The right shoulder of a posable toy robot is a two-part armour shell; you have the front half. It links torso and arm, and friction in both joints must hold a 75 g arm with 20 g in its hand, 115 mm below the shoulder axis. 200,000 a year.

Origin: on the shoulder axis, in the seam plane between the halves.

- Torso wall: 17.3 inboard. Its seat, along the axis, has a 14.3 neck bore, a 19.8 flange room from 1.8 to 4.2 deep, and a 13.1 bore from 4.5 to 7.3 for a 10 × 2 O-ring, then 10.3 to 9.3 deep.
- Upper arm: its top face is 1.3 outboard and 29 below, its axis leaning 5° inboard toward the top. It brings a 14 neck, a 19 flange (2 to 3.6 up) and an 8 stub with an 8 × 1.5 O-ring, 8.4 long in all.
- Back half: hollow screw towers at 30.6 above and 10.4 below, with 3.9 sockets 1.1 deep.
- A port trim, 17.4 wide and reaching from 31.6 above the axis to 14.4 below, seats 24.6 forward.

Both joint axes lie in the seam plane. So each half can carry half of every trunnion and seat, and the mould opens straight forward without slides. ABS suits it: tough in a fall, and red without paint.

Toward the torso stands half a trunnion: 14 mm neck, 19 mm flange and a 10 mm stub for the ring. The flange takes the pull, the squeezed ring gives the friction. The wall behind it is 3.3 mm instead of 1.6, because the whole arm hangs there. The inner block stops 0.3 mm short of the torso, so it doesn't rub.

Below, a 28 mm sleeve holds half the arm's seat, with a 10.3 mm bore that squeezes the 8 × 1.5 ring.

Two posts end in 3.7 mm spigots that enter the back's towers and line up the half seats before the tapping screws pull them shut. A tray 24.6 mm forward takes the port trim. Pod and outer wing are faceted armour, 29 mm deep at most.

CAD program (build123d, mm):

```python
"""Right shoulder front."""

import cmath
import functools
import math
from build123d import *

WALL, DRAFT, PIN_DRAFT, CROWN = 1.6, 1.0, 0.6, 55.0  # ribs and bosses hang from the height CROWN
LEAD_IN = 0.3
SPIGOT_LENGTH, HEAD_SEAT, PILOT_DEPTH = 1.0, 2.6, 8.0
SCREW_23 = dict(pilot=1.8, spigot=3.7, post=4.7, clear=2.5, bore=5.0, tower=7.2, reach=SPIGOT_LENGTH, seat=HEAD_SEAT)
NECK_D, FLANGE_D, JOINT_PLAY, ARM_RING, SHOULDER_RING, SQUEEZED = 14.0, 19.0, 0.15, (8.0, 1.5), (10.0, 2.0), 0.77
RING_FROM = 4.8
GROOVE_WIDE = 1.25


def sym(half):
    """A whole outline from its +x half."""
    return [*half, *((-p[0], *p[1:]) for p in reversed(half) if p[0])]


def rect(x0, x1, y0, y1):
    return [(x0, y0), (x1, y0), (x1, y1), (x0, y1)]


def stroke(a, b, width):
    """A bar of that width from a to b."""
    a, b = complex(*a), complex(*b)
    side = 1j * (b - a) / abs(b - a) * width / 2
    return [(p.real, p.imag) for p in (a - side, b - side, b + side, a + side)]


CHEST_X = 43.7
SHOULDER_X = 61.0
SPLAY = 5.0
SLEEVE_END = (1.3, -29)
SLEEVE_D = 28.0
ARM_UP = (-math.sin(math.radians(SPLAY)), math.cos(math.radians(SPLAY)), 0)
POD = sym([(7.6, 38.8, 1.5), (14.5, 17, 45), (14.5, 1, 45), (7, -17.8, 1.5)])
POD_FRONT = [(0, POD), (20, POD, 0.4), (29, sym([(6.3, 34, 1.5), (10.8, 15, 45), (10.8, 1.5, 45), (5.6, -16.6, 1.5)]))]
PORT_TRAY, PORT_FLOOR = sym([(4.3, 31.6, 1), (8.7, 14.5, 45), (8.7, 2, 45), (4.2, -14.4, 1)]), 24.6
SHOULDER_BLOCK = [(0, [(-17, 17), (-5, 17), (-5, -15), (9, -15), (9, -19.4), (-17, -21)]),
                  (19, [(-16.6, 16.6), (-5.4, 16.6), (-5.4, -15.4), (8.6, -15.4), (8.6, -19), (-16.6, -20.6)])]
WING = [(6, 9, 1), (15, 9, 12), (25.5, -2.5, 3), (22, -13, 12), (12, -19.2, 8), (6, -19.4, 1)]
WING_LEVELS = [(0, WING), (7, WING, 0.2), (13.5, [(6.4, 7, 1), (13.5, 7, 12), (22.5, -2.8, 3), (19.6, -12, 12), (11.5, -17.4, 8), (6.4, -17.8, 1)])]
WING_FIN, WING_STUDS = [(13, -14), (21, -11), (24.6, -17.5), (14.5, -28), (13, -27)], [(17.4, -3, 4.2), (15.6, -9.8, 5.6)]
SHOULDER_SCREWS = [(0, 30.6), (0, -10.4)]


def outline(points, z=0.0, inset=0.0, r=0.0, least=0.3):
    """A closed wire at height z, moved in by inset, with its corners rounded."""
    if sum(a[0] * b[1] - a[1] * b[0] for a, b in zip(points, [*points[1:], points[0]])) < 0:
        points = points[::-1]
    at, n = [complex(*p[:2]) for p in points], len(points)
    way = [(b - a) / abs(b - a) for a, b in zip(at, [*at[1:], at[0]])]
    turn = [cmath.phase(way[k] / way[k - 1]) for k in range(n)]
    at = [at[k] + 1j * way[k - 1] * cmath.rect(inset / math.cos(turn[k] / 2), turn[k] / 2) for k in range(n)]
    radii = [p[2] if len(p) > 2 else r for p in points]
    reach = [q and max(q - inset * math.copysign(1, t), least) * math.tan(abs(t) / 2) for q, t in zip(radii, turn)]
    fit = [min(1, 0.9 * abs(at[(k + 1) % n] - at[k]) / (reach[k] + reach[(k + 1) % n] or 1e-9)) for k in range(n)]
    reach = [reach[k] * min(fit[k - 1], fit[k]) for k in range(n)]
    edges, space = [], lambda p: (p.real, p.imag, z)
    for k in range(n):
        enter, leave, onward = at[k] - way[k - 1] * reach[k], at[k] + way[k] * reach[k], (k + 1) % n
        if reach[k]:
            edges.append(Edge.make_tangent_arc(space(enter), (way[k - 1].real, way[k - 1].imag, 0), space(leave)))
        edges.append(Edge.make_line(space(leave), space(at[onward] - way[k] * reach[onward])))
    return Wire(edges)


def taper(height, draft=DRAFT):
    return abs(height) * math.tan(math.radians(draft))


def eased(solid, z, edge):
    """Rounds the edges that lie at height z."""
    return solid.fillet(edge, [e for e in solid.edges() if abs(e.position_at(0).Z - z) + abs(e.position_at(0.5).Z - z) < 1e-4]) if edge else solid


def pad(points, z0, z1, r=0.0, edge=0.0, draft=DRAFT, inset=0.0):
    """A drafted block that narrows from z0 to z1, where its edge is rounded."""
    if not draft:
        return eased(Solid.extrude(Face(outline(points, z0, inset, r, edge + 0.2)), (0, 0, z1 - z0)), z1, edge)
    return eased(Solid.make_loft([outline(points, z0, inset, r), outline(points, z1, inset + taper(z1 - z0, draft), r, edge + 0.2)], ruled=True), z1,
                 edge)


def tiers(levels, wall=0.0, r=2.0, edge=1.0):
    """A faceted body through levels; with wall, the room inside it, open below."""
    edge = 0 if wall else edge
    wires = [outline(points, z - wall, wall + sum(inset), r, edge + 0.2) for z, points, *inset in levels]
    return eased(Solid.make_loft(wires, ruled=True), levels[-1][0] - wall, edge)


def peg(x, y, d, z0, z1, edge=0.0, draft=PIN_DRAFT):
    """A round pin or hole, d across at z0, that narrows toward z1."""
    seat = Plane((x, y, z0), x_dir=(1, 0, 0), z_dir=(0, 0, z1 - z0))
    if not draft:
        return eased(Solid.make_cylinder(d / 2, abs(z1 - z0), seat), z1, edge)
    return eased(Solid.make_cone(d / 2, d / 2 - taper(z1 - z0, draft), abs(z1 - z0), seat), z1, edge)


def pin(x, y, d, z0, z1, edge=0.0):
    return peg(x, y, d, z0, z1, edge, draft=0)


def turned(profile, start=(0, 0, 0), way=(0, 0, 1), r=0.0):
    """A profile of (radius, length) corners revolved about the line from start along way."""
    way = Vector(way).normalized()
    seam = Vector(0, 0, -1) if abs(way.Z) < 0.9 else Vector(1, 0, 0)
    seam = (seam - way * seam.dot(way)).normalized()
    section = Plane(start, x_dir=seam, z_dir=seam.cross(way)) * Face(outline(profile, r=r))
    return Solid.revolve(section, 360, Axis(start, way))


def dowel(x, y, d, z0, z1, lead=LEAD_IN, draft=0.0):
    """A pin, d across at z0, with a chamfer on its end at z1."""
    long = abs(z1 - z0)
    tip = d / 2 - taper(long - lead, draft)
    return turned([(0, 0), (d / 2, 0), (tip, long - lead), (tip - lead, long), (0, long)], (x, y, z0), (0, 0, z1 - z0))


def upper(shape):
    """What lies above the parting plane."""
    return shape.split(Plane.XY, keep=Keep.TOP)


def rib(points, z=0.0, r=0.0):
    """A rib that hangs from a shell's crown and has this outline at its end, z; it is taken out of the shell's room."""
    return pad(points, CROWN, z or -3, r, inset=-taper(CROWN - z, PIN_DRAFT), draft=PIN_DRAFT)


def boss(place, d, z=0.0):
    """A round boss that hangs from the crown to z; a place (x, y, x, y) ties it to the wall at the second point."""
    if len(place) == 2:
        return peg(*place, d + 2 * taper(CROWN - z, PIN_DRAFT), CROWN, z or -3)
    a, b = complex(*place[:2]), complex(*place[2:])
    a += (a - b) / abs(a - b) * d / 2
    return rib(stroke((a.real, a.imag), place[2:], d), z, 0.45 * d)


def posts(places, size, z=0.0):
    return [boss(place, size["post"], z) for place in places]


def spigots(places, size, z=0.0):
    """The ends of the posts, which enter the towers and so locate the halves."""
    return [dowel(*place[:2], size["spigot"], z + 0.5, z - size["reach"]) for place in places]


def hole(x, y, d, z0, z1):
    """A cored hole, d across at its mouth z0."""
    return peg(x, y, d, z0 - math.copysign(0.5, z1 - z0), z1)


def pilots(places, size, z=-SPIGOT_LENGTH, depth=PILOT_DEPTH):
    return [hole(*place[:2], size["pilot"] + 0.05, z, z + depth) for place in places]


def groove(ring):
    """Radius of the stub and of the seat for an O-ring, and how far from the joint's face its groove ends."""
    bore, cord = ring
    return bore / 2, bore / 2 + SQUEEZED * cord, RING_FROM + GROOVE_WIDE * cord


def trunnion(start, way, ring):
    """Half of the neck, flange and O-ring stub of a friction joint, from the face at start."""
    neck, flange, (stub, seat, end) = NECK_D / 2, FLANGE_D / 2, groove(ring)
    return upper(turned([(0, -1), (neck, -1), (neck, 1.8), (flange, 1.95), (flange, 3.6), (seat - 0.25, 3.9), (seat - 0.25, RING_FROM - 0.05),
                         (stub, RING_FROM), (stub, end + 1), (stub - 0.5, end + 1.5), (0, end + 1.7)], start, way))


def trunnion_core(start, way, ring):
    """The hollow of a trunnion."""
    neck, (stub, _, end) = NECK_D / 2 - 2.4, groove(ring)
    return turned([(0, -4), (neck, -4), (neck, 2.0), (stub - WALL, 2.2), (stub - WALL, end - 0.1), (0, end + 0.1)], start, way)


def trunnion_seat(start, way, ring):
    """Bore for the neck, room for the flange and seat for the O-ring, from the face that the trunnion turns on."""
    neck, flange, (stub, seat, end) = NECK_D / 2 + JOINT_PLAY, FLANGE_D / 2 + 0.4, groove(ring)
    return turned([(0, -1), (neck, -1), (neck, 1.65), (flange, 1.8), (flange, 4.2), (seat, 4.5), (seat, end), (stub + JOINT_PLAY, end + 0.1),
                   (stub + JOINT_PLAY, end + 2), (0, end + 2.2)], start, way)


def up_the_arm(distance):
    return Vector(*SLEEVE_END, 0) + Vector(ARM_UP) * distance


def shoulder_half(pod, wall=0.0):
    """Pod, inner block, wing and sleeve of one half of the shoulder armour, or the room in them."""
    r = SLEEVE_D / 2 - wall
    sleeve = turned([(0, 7.8), (r, 8.4), (r, 13.6), (0, 14.2)] if wall else [(0, -0.45), (r, 0.15), (r, 15), (0, 15)], up_the_arm(0), ARM_UP)
    axis = ((CHEST_X - SHOULDER_X, 0, 0), (-1, 0, 0), SHOULDER_RING)
    joint = [sleeve, trunnion_core(*axis), pad(rect(0, 12, -16.4, 0), -1.3, 11.8),
             pad(rect(-12, 7.2, -17.9, 0), -1.2, 17.2)] if wall else [upper(sleeve), trunnion(*axis), pad(WING_FIN, 0, 2, 0.8, draft=5)]
    block = tiers(SHOULDER_BLOCK, wall, 1.2, 0.8)
    if wall:  # the wall that carries the trunnion is thicker
        block = block.cut(rib(rect(-20, -13.7, -30, 30)))
    return [tiers(pod, wall, edge=0.8), block, tiers(WING_LEVELS, wall, edge=0.8), *joint]


@functools.cache
def make_left_shoulder_front():
    with BuildPart() as room:
        for hollow in shoulder_half(POD_FRONT, WALL):
            add(hollow)
        add([pad(rect(-20, 20, -30, 50), PORT_FLOOR - WALL, 40, draft=0), *posts(SHOULDER_SCREWS, SCREW_23)], mode=Mode.SUBTRACT)
    with BuildPart() as part:
        add(shoulder_half(POD_FRONT))
        add([peg(x, y, d, 9, 15.6, 0.5, 3) for x, y, d in WING_STUDS])
        add([pad(PORT_TRAY, 30, PORT_FLOOR, inset=-0.2), *(pin(x, y, d - 2.2, 14.6, 17) for x, y, d in WING_STUDS)], mode=Mode.SUBTRACT)
        add(room.part, mode=Mode.SUBTRACT)
        add(spigots(SHOULDER_SCREWS, SCREW_23))
        add([*pilots(SHOULDER_SCREWS, SCREW_23, depth=16), trunnion_seat(up_the_arm(0), ARM_UP, ARM_RING)], mode=Mode.SUBTRACT)
    return part.part


shape = make_left_shoulder_front()

result = shape.mirror(Plane.YZ)
```
